This is the body of a shaft encoder: it carries the bearings, the optics and the cover. Heights are from the mounting face, plus toward the machine; angles are about the shaft.

- Machine plate: 30 H7 bore, 6 mm thick; M3 screws at 30, 150 and 270° on a 40 mm circle, reaching 4 mm in.
- Two 608 bearings (8 × 22 × 7), centred at 0 and -11, without play; 120 N and 71 N radial, 29 N axial either way.
- Glass mask 6 × 11 × 0.7, square corners, centred at 180°, radius 16, from -17.0 to -16.3. A 36 mm disc turns at -17.1.
- LED sleeve, 6.9 mm across, on the mask's centre, from -14.8 to -9.8; legs need 3 mm above, wires leave sideways.
- Three M2 standoffs, 3 mm threads, at 0, 120 and 240°, radius 20.8, seated at -16.7.
- Cover: 48 mm inside, ending at -3.2; M2 screws at 90, 210 and 330°, height -7, reaching in to radius 19.2.
- Below 80 g; damp air; 10,000 a year.

The mass limit settles the material: 24.9 cm³ weighs 67 g in aluminium 6061-T6 and 195 g in steel. It is turned from bar, with spigot and both bearing seats cut in one chucking so that they share an axis.

A solid 4 mm shoulder between the seats takes thrust both ways. Its 19.5 mm bore clears the inner rings. The seats are 22.02 mm, which leaves 0.01 mm a side for retaining compound.

The mask lies in a nest 0.4 mm deep, whose corners are opened with 2 mm circles because a cutter can't leave the square corners that the glass needs. Behind it a 7 mm socket narrows to 6 mm, which gives the LED's sleeve a stop, and a 4 mm channel lets the wires out to the side.

The cover slides over a 47.8 mm seat up to a 50 mm rim; the body behind is relieved to 47 mm for easy entry. All threads are drilled 3.5 pitches deeper than they are tapped.

The model, in FreeCAD:

```python
"""Flange. The mounting face lies at z = 38, and z points toward the machine."""

import FreeCAD as App
import Part
from FreeCAD import Vector
from math import cos, radians, sin

BODY_D, FACE_Z, RIM_T, EDGE = 50, 38, 3, 0.4
SPIGOT_D, SPIGOT_H = 29.99, 5
MOUNT_M, MOUNT_R, MOUNT_ANGLES = 3, 20, (30, 150, 270)
MOUNT_DEPTH = 5
SEAT_D, SEAT_Z, BACK_D = 47.8, 28, 47  # seat of the cover, and the relieved body behind it
SCREW_M = 2
SCREW_DEPTH = 5.5
PITCH = {2: 0.4, 3: 0.5}
RUN_OUT, MOUTH = 3.5, 0.3  # pitches drilled past a thread and chamfer at its mouth
RIM_Z, SPIGOT_Z = FACE_Z - RIM_T, FACE_Z + SPIGOT_H
BEARING_OD = 22
BEARING_W = 7
BEARING_SUNK = 1.5
BORE_D = BEARING_OD + 0.02
SHOULDER_D, SHOULDER_H = 19.5, 4
FRONT_Z = SPIGOT_Z - BEARING_SUNK - BEARING_W
SHOULDER_Z = FRONT_Z - SHOULDER_H
REAR_Z = SHOULDER_Z - BEARING_W
HUB_H = 2
WAVE_FITTED = 0.6
SHIM_Z = REAR_Z - WAVE_FITTED
HUB_Z = SHIM_Z - HUB_H
TRACK_R = 16.55
GAP = 0.1
ROW_PITCH = 1.1
MASK_W, MASK_L, MASK_T = 6, 11, 0.7
NEST_PLAY, NEST_DEPTH, NEST_CORNER_D = 0.1, 0.4, 2  # the mask's seat in the flange
LED_L = 6
LED_SUNK = 0.5
SOCKET_D, LEG_ROOM_D, LEG_ROOM_H, CHANNEL_W = 7, 6, 3, 4  # the LED's socket in the flange, and the channel for its wires
LED_R = TRACK_R - 0.5 * ROW_PITCH
MASK_Z = HUB_Z + GAP
NEST_Z = MASK_Z + MASK_T
BACK_Z, LED_Z = NEST_Z - NEST_DEPTH, NEST_Z + LED_SUNK + LED_L
POST_R = 20.8
POST_ANGLES = (0, 120, 240)
COVER_SCREW_Z, COVER_SCREW_ANGLES = FACE_Z - 7, (90, 210, 330)
POSTS = [(POST_R * cos(radians(a)), POST_R * sin(radians(a))) for a in POST_ANGLES]


def radial(angle, r, z):
    """A place on a round wall, its z axis pointing outward."""
    turn = App.Placement(Vector(0, 0, 0), App.Rotation(Vector(0, 0, 1), angle))
    return turn * App.Placement(Vector(r, 0, z), App.Rotation(Vector(0, 1, 0), 90))


def revolved(points):
    """A solid turned about the z axis from (r, z) points."""
    corners = [Vector(r, 0, z) for r, z in points]
    face = Part.Face(Part.makePolygon(corners + corners[:1]))
    return face.revolve(Vector(0, 0, 0), Vector(0, 0, 1), 360)


def tapped_hole(m, depth):
    """A blind tapped hole down from z = 0: chamfer, thread, run-out and drill point."""
    core, drilled = (m - PITCH[m]) / 2, depth + RUN_OUT * PITCH[m]
    return revolved([
        (0, 0), (m / 2 + MOUTH, 0), (m / 2, -MOUTH), (m / 2, -depth), (core, -depth), (core, -drilled), (0, -drilled - 0.6 * core),
    ])


bore = BORE_D / 2
flange = revolved([
    (bore + EDGE, BACK_Z), (BACK_D / 2 - EDGE, BACK_Z), (BACK_D / 2, BACK_Z + EDGE),
    (BACK_D / 2, SEAT_Z - 2 * EDGE), (SEAT_D / 2, SEAT_Z), (SEAT_D / 2, RIM_Z), (BODY_D / 2, RIM_Z),
    (BODY_D / 2, FACE_Z - EDGE), (BODY_D / 2 - EDGE, FACE_Z), (SPIGOT_D / 2, FACE_Z),
    (SPIGOT_D / 2, SPIGOT_Z - EDGE), (SPIGOT_D / 2 - EDGE, SPIGOT_Z), (bore + EDGE, SPIGOT_Z), (bore, SPIGOT_Z - EDGE),
    (bore, FRONT_Z), (SHOULDER_D / 2, FRONT_Z), (SHOULDER_D / 2, SHOULDER_Z), (bore, SHOULDER_Z),
    (bore, BACK_Z + EDGE),
])

led = Vector(-LED_R, 0, BACK_Z)
nest_w, nest_l = MASK_W + NEST_PLAY, MASK_L + NEST_PLAY
flange = flange.cut(Part.makeBox(nest_w, nest_l, NEST_DEPTH, led - Vector(nest_w / 2, nest_l / 2, 0)))
for x in (-nest_w / 2, nest_w / 2):
    for y in (-nest_l / 2, nest_l / 2):
        flange = flange.cut(Part.makeCylinder(NEST_CORNER_D / 2, NEST_DEPTH, led + Vector(x, y, 0)))

depth = LED_Z + LEG_ROOM_H - BACK_Z
flange = flange.cut(Part.makeCylinder(SOCKET_D / 2, LED_Z - BACK_Z, led))
flange = flange.cut(Part.makeCylinder(LEG_ROOM_D / 2, depth, led))
flange = flange.cut(Part.makeBox(BODY_D / 2, CHANNEL_W, depth, led - Vector(BODY_D / 2, CHANNEL_W / 2, 0)))

mounting, small = tapped_hole(MOUNT_M, MOUNT_DEPTH), tapped_hole(SCREW_M, SCREW_DEPTH)
for a in MOUNT_ANGLES:
    flange = flange.cut(mounting.translated(Vector(MOUNT_R * cos(radians(a)), MOUNT_R * sin(radians(a)), FACE_Z)))
for x, y in POSTS:
    flange = flange.cut(small.rotated(Vector(0, 0, 0), Vector(1, 0, 0), 180).translated(Vector(x, y, BACK_Z)))
for a in COVER_SCREW_ANGLES:
    flange = flange.cut(small.transformed(radial(a, SEAT_D / 2, COVER_SCREW_Z).toMatrix()))

result = flange.removeSplitter()
Part.show(result)
```
